This part ends a high-purity gas line. It is welded to the tube, and a loose nut presses it onto a flat metal gasket. Axial positions run back from the seal line.

- Gasket: 11.9 x 5.6 x 0.7 mm, annealed steel, 205 MPa yield; seal on a 7.85 mm circle, many gaskets in turn.
- Gasket retainer: clips over 11.4 mm diameter at the front.
- Nut: bore 9.1 mm, pushes at 4.8 mm with 5.5 kN, reaches back to 22.8 mm. It goes on from the tube end and must turn freely.
- A mating thread, 12.76 mm at its crests, passes over the part.
- Tube: 6.35 mm outside, 4.57 mm bore, butt welded without filler; 5 mm of straight outside behind the nut.
- Length: 34 mm at most.
- Gas: corrosive, 300 bar, 450 bar proof; wetted Ra 0.3 µm; no pockets.
- 50,000 a year.

The seal must dent steel gaskets repeatedly and stay round, so I turn the part from strain-hardened 316L, 515 MPa yield at least. Forging hot or casting would leave it soft.

The bead has a 0.8 mm radius and stands 0.4 mm proud, which keeps the face off the gasket. Inside it, a 30° flare opens the space under the gasket to the 4.6 mm bore.

A 12.65 mm collar takes the nut's push and still passes the thread. Behind it, an 8.9 mm shank centres the nut with 0.2 mm of play. A relief 0.25 mm deep keeps the corner radius out of the nut's way.

At 30.5 mm long, the part leaves 7.7 mm behind the nut: room for a short cone and a 6.4 mm stub at tube diameter. The stub's 0.875 mm wall sees 164 MPa combined stress at proof. Welding anneals it, so the bar is certified to keep 205 MPa.

Every face is electropolished; all sizes hold after that.

The model, in CadQuery:

```python
"""Gland. Axis along z, the weld face on z = 0."""

import cadquery as cq
from math import acos, hypot, radians, sin, tan

LENGTH = 30.5
EDGE_R = 0.25
STUB_D = 6.35
STUB_L = 6.4
WELD_EDGE_R = 0.15
BORE_EDGE_R = 0.1
BORE_D = 4.6  # one diameter right through
SHANK_D = 8.9
STEP_ANGLE = 30  # off the face
STEP_R = 0.4
RELIEF_D = 8.4
RELIEF_W = 1.0
RELIEF_ANGLE = 30  # off the axis
HEAD_L = 4.8
COLLAR_D = 12.65
COLLAR_T = 1.6
NOSE_D = 11.4
NOSE_CHAMFER = 0.5
BEAD_D = 7.85  # at the crest
BEAD_R = 0.8
BEAD_H = 0.4  # proud of the face
FLARE_ANGLE = 30  # off the face
SHANK_Z = STUB_L + (SHANK_D - STUB_D) / 2 * tan(radians(STEP_ANGLE))
THRUST_Z = LENGTH - HEAD_L
RELIEF_Z = THRUST_Z - RELIEF_W
RAMP_Z = RELIEF_Z + (SHANK_D - RELIEF_D) / 2 / tan(radians(RELIEF_ANGLE))
NOSE_Z = THRUST_Z + COLLAR_T
FACE_Z = LENGTH - BEAD_H
BEAD_W = 2 * BEAD_R * sin(acos(1 - BEAD_H / BEAD_R))
FLARE_D = BEAD_D - BEAD_W
MOUTH_Z = FACE_Z - (FLARE_D - BORE_D) / 2 * tan(radians(FLARE_ANGLE))


def rims(part, *corners):
    """The circular edges that pass through these (radius, z) corners of the section."""
    circles = part.edges("%CIRCLE").filter(lambda edge: edge.IsClosed()).vals()
    return part.newObject(
        [min(circles, key=lambda edge: hypot(edge.radius() - r, edge.Center().z - z)) for r, z in corners]
    )


bore, stub, shank, relief = BORE_D / 2, STUB_D / 2, SHANK_D / 2, RELIEF_D / 2
collar, nose = COLLAR_D / 2, NOSE_D / 2
foot, lip, mouth = ((BEAD_D + BEAD_W) / 2, FACE_Z), (FLARE_D / 2, FACE_Z), (bore, MOUTH_Z)

# The wall: bead, flare, bore, stub, step, shank, relief, collar, nose
gland = (
    cq.Workplane("XZ")
    .moveTo(*foot)
    .threePointArc((BEAD_D / 2, LENGTH), lip)
    .polyline(
        [mouth, (bore, 0), (stub, 0), (stub, STUB_L), (shank, SHANK_Z),
         (shank, RELIEF_Z), (relief, RAMP_Z), (relief, THRUST_Z), (collar, THRUST_Z),
         (collar, NOSE_Z), (nose, NOSE_Z), (nose, FACE_Z)],
        includeCurrent=True,
    )
    .close()
    .revolve(360, (0, 0, 0), (0, 1, 0))
)
# Edge breaks at the weld face
gland = rims(gland, (stub, 0)).fillet(WELD_EDGE_R)
gland = rims(gland, (bore, 0)).fillet(BORE_EDGE_R)
# Step
gland = rims(gland, (stub, STUB_L), (shank, SHANK_Z)).fillet(STEP_R)
# Relief and collar
gland = rims(
    gland, (relief, RAMP_Z), (relief, THRUST_Z), (collar, THRUST_Z), (collar, NOSE_Z), (nose, NOSE_Z)
).fillet(EDGE_R)
# Lead-in for the retainer
gland = rims(gland, (nose, FACE_Z)).chamfer(NOSE_CHAMFER)
# Blends beside the bead and into the bore
gland = rims(gland, foot, lip, mouth).fillet(EDGE_R)

result = gland
```
